- Carries the piston seal of a pipette and joins it to the blow-out tube, with which it moves 2.2 mm down and back.
- Heights are from the face on which the blow-out spring pushes up with 2.2 to 4.0 N. The spring is 4.1 mm inside and 5.1 mm outside.
- The steel tube, 1.8 mm outside and 1.3 mm inside, comes from below and ends at 0.5 mm. It has a shallow groove at −1 mm. The joint must be airtight.
- The steel piston, 1.01 mm across, slides through and must never touch the tube.
- Seal: O-ring 1 × 1 mm, greased, squeezed 10 to 20%.
- A gland presses on it from above. Its nose, 2.63 mm across, ends at 2.7 mm. It widens to 4 mm from 3.9 mm up, and its flange lies at 5.5 mm.
- The chamber is 8.8 mm across.
- Sample vapour; 121 °C for 20 minutes. 50,000 a year.

The cup is injection moulded round the end of the tube, which gives an airtight joint without glue. Its plastic fills the tube's groove, so the spring cannot push it off. PVDF bears the vapour and the autoclave.

- **Seal groove:** 2.71 mm across. Round the 1.01 mm piston this leaves 0.85 mm for the 1 mm cord, a squeeze of 15%. Its floor is at 1.7 mm, so the ring's top meets the gland's nose at 2.7 mm. A funnel above leads the ring in.
- **Land:** between tube and seal, 1.2 mm of plastic has a bore of 1.11 mm. The piston has 0.05 mm of clearance there and 0.145 mm in the tube, so it touches plastic before the tube's upper edge. Tests must show that its end, up to 15.5 mm lower, stays clear as well.
- **Well:** 4.1 mm across, for the gland's wider part. The rim ends at 5.2 mm, 0.3 mm under the gland's flange, so the gland bears only on the seal.
- **Neck:** 3.9 mm across at most and 2.5 mm long. It centres the spring and grips the tube.

The model, in FreeCAD:

```python
"""Seal cup."""

import math
import FreeCAD as App
import Part
from FreeCAD import Vector

PISTON_D = 1.01  # sweeps 2 % over the setting, which the air cushion's stretch takes
CORD = 1
PISTON_SQUEEZE = 0.15
TUBE_D = 1.8
TUBE_Z = -8.5
TUBE_TOP = 7.5
CUP_Z = 7
CUP_H = 5.2
SEAL_Z = 8.7
SEAL_R = PISTON_D / 2 + CORD * (1 - PISTON_SQUEEZE)
GUIDE_R = PISTON_D / 2 + 0.05


def outline(*points):
    """A face through corners."""
    corners = [Vector(r, 0, z) for r, z in points]
    return Part.Face(Part.makePolygon(corners + corners[:1]))


def turn(*points):
    """Revolves an outline of (radius, height) about an upright axis."""
    return outline(*points).revolve(Vector(0, 0, 0), Vector(0, 0, 1), 360)


def pointed(d, point, end, groove=None):
    """Outline of a rod with a lead-in at one end, and perhaps a groove that anchors it in a moulding."""
    r, way = d / 2, math.copysign(1, end - point)
    anchor = [(r - cut, groove + way * z) for cut, z in ((0, -0.7), (0.1, -0.5), (0.1, 0.5), (0, 0.7))] if groove else []
    return (0, point), (r - 0.15, point), (r, point + way * 0.5), *anchor, (r, end), (0, end)


TUBE = pointed(TUBE_D, 0, TUBE_TOP - TUBE_Z, groove=CUP_Z - 1 - TUBE_Z)

floor = SEAL_Z - CUP_Z
cup = turn((GUIDE_R, -2.5), (1.85, -2.5), (1.95, 0), (3.3, 0), (3.4, CUP_H), (2.05, CUP_H), (2.05, floor + 1.9),
           (SEAL_R + 0.25, floor + 1.9), (SEAL_R, floor + 1.4), (SEAL_R, floor), (GUIDE_R, floor))
cup = cup.cut(turn(*[(r, z + TUBE_Z - CUP_Z) for r, z in TUBE]))

result = cup
Part.show(result)
```
